- A link that straddles an arm servo in a small humanoid. It serves at shoulder and elbow, twelve a year.
- Datum: the servo's output axis. The servo is 45 long from its rear boss to its horn's pilot, and the link must slip over it.
- One side takes the horn: 22 across, 7.95 pilot, four M2 on a 16 circle. The other takes a pressed-in bearing, 8 mm outside. Either side should be able to take either.
- The far end bolts flat to another horn or to a forearm, both with four M2 on a 16 circle at 45 degrees; that horn's pilot is 7.95 too.
- The servo's ear sweeps a radius of 19 about the axis.
- At the elbow the link folds 120 degrees from straight, toward a frame whose face lies 15 beside the arm's centreline.
- Torque: 2 N m at stall about the datum axis, through the horn's side only. At the shoulder, the far end's horn can also twist the link about its length with 3.6 N m.

Two cheeks and a base make a U, bent from 2 mm 5052 and 46 wide inside, 1 mm more than the servo. After bending, one jig gives both cheeks the same reamed 7.99 seat and horn holes, so horn and bearing can change sides and one piece fits all four places.

The fold sets the reach. With the base's outer face 28 from the axis and the cheeks 23 wide, the base's inner corner passes the frame by 1.8 mm at 120 degrees. The ear then has about 5 mm to the screw heads.

Only the horn's cheek is driven, which twists the base: 3 × 2 / (0.023 × 0.002²) = 65 MPa in shear, where this sheet yields at about 111. The shoulder horn's 3.6 N m loads each cheek sideways with 75 N, 27 mm from the base, which adds as much again on one side. Both drives stalled together make about 130 MPa, over that yield, so a bad fall may bend the fork; that case has to be tested. An 8.2 hole in the base clears the other horn's pilot.

The model, in FreeCAD:

```python
"""Arm fork."""

import math
import FreeCAD as App
import Part
from FreeCAD import Vector

SHEET = 2
BEND_R = 2
CLEAR = {2: 2.2, 2.5: 2.9, 3: 3.4}  # clearance drills, ISO 273
PLAY = 0.2  # by which the hole in the base is wider than 8 mm, to clear the other horn's pilot
SPAN = 46  # inside width of a fork, 1 more than the servo from its boss to its horn's pilot
HORN_FACE = SPAN / 2
CHEEK = HORN_FACE + SHEET
HORN_CIRCLE = 16
HORN_SPOTS = [(HORN_CIRCLE / 2 * u, HORN_CIRCLE / 2 * v) for u, v in ((1, 0), (0, 1), (-1, 0), (0, -1))]
SQUARE = [(HORN_CIRCLE / 2 * u / math.sqrt(2), HORN_CIRCLE / 2 * v / math.sqrt(2)) for u in (-1, 1) for v in (-1, 1)]  # the same, turned by 45 degrees
IDLER_D = 8
IDLER_SEAT = IDLER_D - 0.01  # reamed N7: a press fit for the bearing, a slip fit for the horn's pilot
LEAD_IN = 0.3
NOSE = 11.5
FORK_REACH = 28
X = Vector(1, 0, 0)
Z = Vector(0, 0, 1)


def level(spots, z):
    return [(x, y, z) for x, y in spots]


def sideways(spots, x):
    return [(x, y, z) for y, z in spots]


def holes(shape, points, out, d, depth=SHEET):
    return shape.cut([Part.makeCylinder(d / 2, depth, Vector(*p), -out) for p in points])


def lead_in(shape, points, out, d):
    return shape.cut([Part.makeCone(d / 2 + LEAD_IN, d / 2, LEAD_IN, Vector(*p), -out) for p in points])


def rounded_block(start, reach, half_width, half_height, r):
    """A block from start to reach along x, with its upper and lower edges at reach rounded."""
    block = Part.makeBox(reach - start, 2 * half_width, 2 * half_height, Vector(start, -half_width, -half_height))
    edges = [e for e in block.Edges
             if e.CenterOfMass.x > reach - 0.01 and abs(e.CenterOfMass.z) > half_height - 0.01]
    return block.makeFillet(r, edges)


def folded(reach, nose):
    """A sheet bent to a U, open toward -x."""
    outside = rounded_block(-nose - 1, reach, nose + 1, CHEEK, BEND_R + SHEET)
    inside = rounded_block(-nose - 2, reach - SHEET, nose + 2, HORN_FACE, BEND_R)
    return outside.cut(inside)


def fork(reach, nose):
    """Both cheeks have the horn's holes and a reamed seat, which takes the horn's pilot or the idler bearing. Holes and seats come from one jig, after bending."""
    z = -CHEEK - 1
    a, b = Vector(0, nose, z), Vector(0, -nose, z)
    c, d = Vector(reach + 1, -nose, z), Vector(reach + 1, nose, z)
    cheek = Part.Wire([
        Part.Arc(a, Vector(-nose, 0, z), b).toShape(),
        Part.LineSegment(b, c).toShape(),
        Part.LineSegment(c, d).toShape(),
        Part.LineSegment(d, a).toShape(),
    ])
    shape = folded(reach, nose).common(Part.Face(cheek).extrude(Z * (2 * CHEEK + 2)))
    shape = holes(shape, [(0, 0, CHEEK)], Z, IDLER_SEAT, 2 * CHEEK)
    for side in (-1, 1):
        shape = lead_in(shape, [(0, 0, side * CHEEK)], Z * side, IDLER_SEAT)
    return holes(shape, level(HORN_SPOTS, CHEEK), Z, CLEAR[2], 2 * CHEEK)


part = fork(FORK_REACH, NOSE)
part = holes(part, [(FORK_REACH, 0, 0)], X, IDLER_D + PLAY)
part = holes(part, sideways(SQUARE, FORK_REACH), X, CLEAR[2])

result = part.removeSplitter()
Part.show(result)
```
